A lid over a robot's slewing gears also carries the upright motor that drives them. It rests on a machined seat with M8 threads every 60° on a 318 mm circle, and two 8 mm pins on the same circle, 120° apart, each midway between two threads. The gears' lower faces lie 25 mm below that seat. The motor has a 142 mm square flange, a 130 mm pilot, four M10 screws on 165 and a shaft 50 mm long; its axis stands 115 mm from the lid's centre, 60° round from each pin, and its 60 mm pinion must pass through. In the centre, a fixed cable tube of 70 mm outside diameter is held tight. The motor weighs 20 kg, tooth force peaks at 1.5 kN, and the room below is greased. 300 a year.

The motor's shaft is 50 mm long and the gears reach 25 mm below the seat, so the lid must be 25 mm thick. That also makes it stiff enough to hold the gear centres under 1.5 kN and gives the M10 motor threads 2.5 diameters.

It is laser-cut from S235 as a 336 mm disc with a 146 mm square lobe for the motor. A casting would need a pattern for what is a flat plate. The bores are finished by machining: 70 mm for the pressed-in cable tube, a 130 mm pilot 4 mm deep, and a 66 mm hole that clears the pinion by 3 mm all round.

Two reamed holes fit the seat's pins, so the centre distance returns after service. Six screws are counterbored 9 mm deep, and the counterbores beside the motor clear its flange by 1 mm. A grease nipple thread sits over the wheel's teeth.

The part in CadQuery (millimetres):

```python
"""Gear cover."""

import math
import cadquery as cq

LEAD = 0.8  # lead-in chamfer
CLEAR = {4: 4.5, 5: 5.5, 6: 6.6, 8: 9, 10: 11, 12: 13.5, 14: 15.5, 16: 17.5, 20: 22}
TAP_DRILL = {4: 3.3, 5: 4.2, 6: 5, 8: 6.8, 10: 8.5, 12: 10.2, 14: 12, 16: 14, 20: 17.5}
SINK = {4: 8, 5: 10, 6: 11, 8: 15, 10: 18, 12: 20, 14: 24, 16: 26, 20: 33}  # counterbore for an ISO 4762 head, by thread


class Bolts:
    def __init__(self, count, m, circle):
        self.count, self.m, self.circle = count, m, circle


BIG_MOTOR_PILOT, BIG_MOTOR_BOLTS = 130, Bolts(4, 10, 165)
J1_MODULE, J1_PINION_TEETH, J1_WHEEL_TEETH = 2.5, 22, 70
J1_COVER = 25
J1_COVER_D = 336
J1_COVER_BOLTS = Bolts(6, 8, 318)
J1_DOWEL_ANGLES, J1_MOTOR_LOBE = (60, 300), 146
J1_CENTRES = J1_MODULE * (J1_PINION_TEETH + J1_WHEEL_TEETH) / 2
J1_TUBE = 70


def polar(radius, degrees):
    return radius * math.cos(math.radians(degrees)), radius * math.sin(math.radians(degrees))


def ring(bolts, centre=(0, 0), turn=0):
    """The holes of a bolt circle, half a pitch off the x axis."""
    spots = [polar(bolts.circle / 2, turn + (k + 0.5) * 360 / bolts.count) for k in range(bolts.count)]
    return [(centre[0] + x, centre[1] + y) for x, y in spots]


J1_COVER_DOWELS = [polar(J1_COVER_BOLTS.circle / 2, angle) for angle in J1_DOWEL_ANGLES]
J1_NIPPLE = (0, -J1_MODULE * J1_WHEEL_TEETH / 2)


def gear_cover_blank():
    """The motor stands on the lobe at +x."""
    lobe = (
        cq.Workplane("XY")
        .center(J1_CENTRES, 0)
        .rect(J1_MOTOR_LOBE, J1_MOTOR_LOBE)
        .extrude(J1_COVER)
        .edges("|Z")
        .fillet(12)
    )
    return (
        cq.Workplane("XY")
        .circle(J1_COVER_D / 2)
        .extrude(J1_COVER)
        .union(lobe)
        .edges("|Z")
        .filter(lambda e: abs(math.hypot(e.Center().x, e.Center().y) - J1_COVER_D / 2) < 0.01 and abs(e.Center().y) > 1)
        .fillet(8)
    )


cover = (
    gear_cover_blank()
    .faces(">Z")
    .workplane(origin=(0, 0, J1_COVER))
    .tag("top")
    # cable tube seat
    .hole(J1_TUBE)
    # pinion hole and motor pilot
    .workplaneFromTagged("top")
    .pushPoints([(J1_CENTRES, 0)])
    .cboreHole(66, BIG_MOTOR_PILOT, 4)
    # lead-ins of the seat and the pilot
    .faces(">Z")
    .edges()
    .filter(lambda e: e.IsClosed())
    .chamfer(LEAD)
    # motor threads
    .workplaneFromTagged("top")
    .pushPoints(ring(BIG_MOTOR_BOLTS, (J1_CENTRES, 0)))
    .hole(BIG_MOTOR_BOLTS.m)
    # screw holes
    .workplaneFromTagged("top")
    .pushPoints(ring(J1_COVER_BOLTS))
    .cboreHole(CLEAR[J1_COVER_BOLTS.m], SINK[J1_COVER_BOLTS.m], 9)
    # dowel holes
    .workplaneFromTagged("top")
    .pushPoints(J1_COVER_DOWELS)
    .hole(8)
    # grease way, with the thread for an M6 nipple
    .workplaneFromTagged("top")
    .pushPoints([J1_NIPPLE])
    .cboreHole(TAP_DRILL[6], 6, 8)
)

result = cover
```
